A rubber lip seal keeps water and gear oil out of a servo motor, and it needs a track that does not wear at 6,000 rpm. The seal is a standard 16 x 26 x 5, and its lip touches 2.5 behind the flange face. The track sits on a shaft journal of 12.005, ground within 0.004 either way. The front bearing's inner ring, 17.1 across, begins 9 behind the flange face. The customer's hub, bored 11, must find its end stop level with that face and may push inward with 60 N. The motor goes to 5,000 customers' machines a year.

At 16 mm and 6,000 rpm the lip rubs at 5 m/s, often with dirt in the water. A hard track is needed, and a separate ring can be hardened through without heating or bending a long shaft. It is turned from 100Cr6, hardened, and ground in the bore and outside; the track is ground without lead, since a spiral would pump fluid past the lip.

The bore is 11.985, so it presses onto the journal 0.02 tight. No key or adhesive is needed.

It is 9 long and fills the space from the flange face to the bearing. The hub's push therefore goes straight through it into the inner ring. Its front face gives the hub a flat ring 1.4 wide to stop against. Both ends have 0.3 chamfers, which break the edges but are too small to spare the seal's lip at fitting: they narrow the end only to 15.4, and the free lip of such a seal is about 15 across. The seal must therefore be pushed on over a smooth tapered cap, which sits on the shaft end against the sleeve and is 16.1 at its wide end.

CAD program (CadQuery, mm):

```python
"""Seal sleeve."""

import cadquery as cq

RING_GRIP = 0.005
SLEEVE_D = 16
SLEEVE_GRIP = 0.02
SLEEVE_EDGE = 0.3
FRONT_BEARING, FRONT_BEARING_AT = (12, 28, 8, 17.1), 9

SLEEVE_BORE = FRONT_BEARING[0] + RING_GRIP - SLEEVE_GRIP

result = (
    cq.Workplane("XY")
    .circle(SLEEVE_D / 2)
    .circle(SLEEVE_BORE / 2)
    .extrude(FRONT_BEARING_AT)
    .faces("<Z or >Z")
    .edges()
    .chamfer(SLEEVE_EDGE)
)
```
